Background: a toy robot holds out two open, hook-shaped claws, and each needs an arm to carry it. Children catch hold of the claws, so the arm should bend before it breaks, and bend back.

Requirements, measured from the middle of the shoulder, outward and down:
- The shoulder is a flat spot 4 mm across on a PETG patch.
- The claw is a PETG arc of 145°, with an outer radius of 4.9 mm, 1.8 mm thick. Its centre is 4 mm out and 10.3 mm down. The arc covers the top and the outer side, and is open below and towards the body.
- Arm and claw lie in one plane, flat on one side.
- Both joints are welded by hand with a 3D pen, which also draws the other parts.
- One shape serves both sides.
- 10,000 a year.

The claw hangs almost straight below the shoulder. A straight arm would leave the shoulder 69° off square, and a 2 mm stroke would then need 2 / cos 69° = 5.6 mm of a 4 mm flat. So the arm is an arc of 8.9 mm radius. It leaves within 10° of square and turns down to meet the claw from outside. Its root sits whole on the flat.

It is one pen stroke in PETG, which yields before it breaks, 2 mm wide and 1.8 mm thick like the claw. A sideways push at the claw's far end, 15 mm from the root, bends it at about 50 × 1.03 / 15 = 3.4 N.

The end is hollowed to the claw's 4.9 mm radius, so the weld has a close joint to fill. The upper edges are rounded to 0.75 mm. The underside is flat, as drawn on the template.

CAD program (OpenSCAD, mm):

```openscad
// Curved arm. From the middle of the shoulder, X runs outward and Y down; the flat side lies on z = 0.

$fn = 192;

BEAD_R = 0.75;
STROKE_T = 1.8;
LIME_ARM = [[-1.5, -0.4], [4.4, 1.8], [7.2, 6.4]];
LIME_ARM_W = 2;
LIME_CLAW_AT = [4, 10.3];
LIME_CLAW_R = 3.9;
eps = 0.01;

// The centre of the circle through three points.
function arc_centre(a, b, c) =
    let (u = b - a, v = c - b, p = (b * b - a * a) / 2, q = (c * c - b * b) / 2)
    [p * v.y - q * u.y, q * u.x - p * v.x] / cross(u, v);

function bearing(from, to) = atan2(to.y - from.y, to.x - from.x);

// Cross-section of the arm, its upper corners run round.
module bead() {
    hull() {
        translate([-LIME_ARM_W / 2, 0])
            square([LIME_ARM_W, STROKE_T - BEAD_R]);
        for (side = [-1, 1])
            translate([side * (LIME_ARM_W / 2 - BEAD_R), STROKE_T - BEAD_R])
                circle(BEAD_R);
    }
}

module arm() {
    centre = arc_centre(LIME_ARM[0], LIME_ARM[1], LIME_ARM[2]);
    start = bearing(centre, LIME_ARM[0]);
    end = bearing(centre, LIME_ARM[2]);

    translate(centre)
        rotate([0, 0, start])
            rotate_extrude(angle = end - start)
                translate([norm(LIME_ARM[0] - centre), 0])
                    bead();

    // Round outer end
    translate(LIME_ARM[2])
        rotate([0, 0, end])
            rotate_extrude()
                intersection() {
                    bead();
                    translate([0, -1])
                        square([LIME_ARM_W, STROKE_T + 2]);
                }
}

difference() {
    arm();

    // Seat of the claw
    translate([LIME_CLAW_AT.x, LIME_CLAW_AT.y, -eps])
        cylinder(r = LIME_CLAW_R + LIME_ARM_W / 2, h = STROKE_T + 2 * eps);

    // Cut square where it is welded on
    translate([-4, -4, -eps])
        cube([4, 8, STROKE_T + 2 * eps]);
}
```
